Each half of a folding guest-bed mattress has two layers, and this is the lower one. It lies on a plywood deck and keeps a person who sits down from feeling the board.

The cloth panel beneath it measures 878 x 860 mm, with corner radii of 60 mm at the middle of the bed and 40 mm at the outer end. The border sewn to it is 1 mm thick and slopes outward as it rises. Inside the cover there are 146 mm from bottom panel to top panel, of which the soft upper layer needs at least 80. The bed's end hoop swings close past the lower outer edge when the bed folds, so nothing may bulge there.

Expect a 100 kg sitter. Weight matters, as staff lift the bed. We need 6,000 a year.

A sitter's 981 N on a seat of about 400 x 300 mm presses with 8 kPa, so this layer is firm polyurethane foam. It is 60 mm thick, which leaves 86 mm for the soft layer above.

In plan it is the bottom panel less 1 mm of cloth all round: 876 x 858 mm. The cover then lies smooth without being pushed out towards the hoop. All four corners have the same 59 mm radius. At the outer end that is rounder than the panel, which keeps the foam away from the seam there.

With foam of 32 kg/m³ the block weighs 0.876 x 0.858 x 0.06 x 32 = 1.4 kg. Its sides are upright, so a band knife cuts it from sheet and no mould is needed.

The model, in CadQuery:

```python
"""Base layer."""

import cadquery as cq

CLOTH = 1
BASE_H = 60
BOTTOM = (8, 886, 430, 60, 40)

# The lower layer, cut to the bottom panel's size
x0, x1, half, r = BOTTOM[:4]
base = (
    cq.Workplane("XY", origin=((x0 + x1) / 2, 0, 0))
    .rect(x1 - x0 - 2 * CLOTH, 2 * (half - CLOTH))
    .extrude(BASE_H)
    .edges("|Z")
    .fillet(r - CLOTH)
)

result = base
```
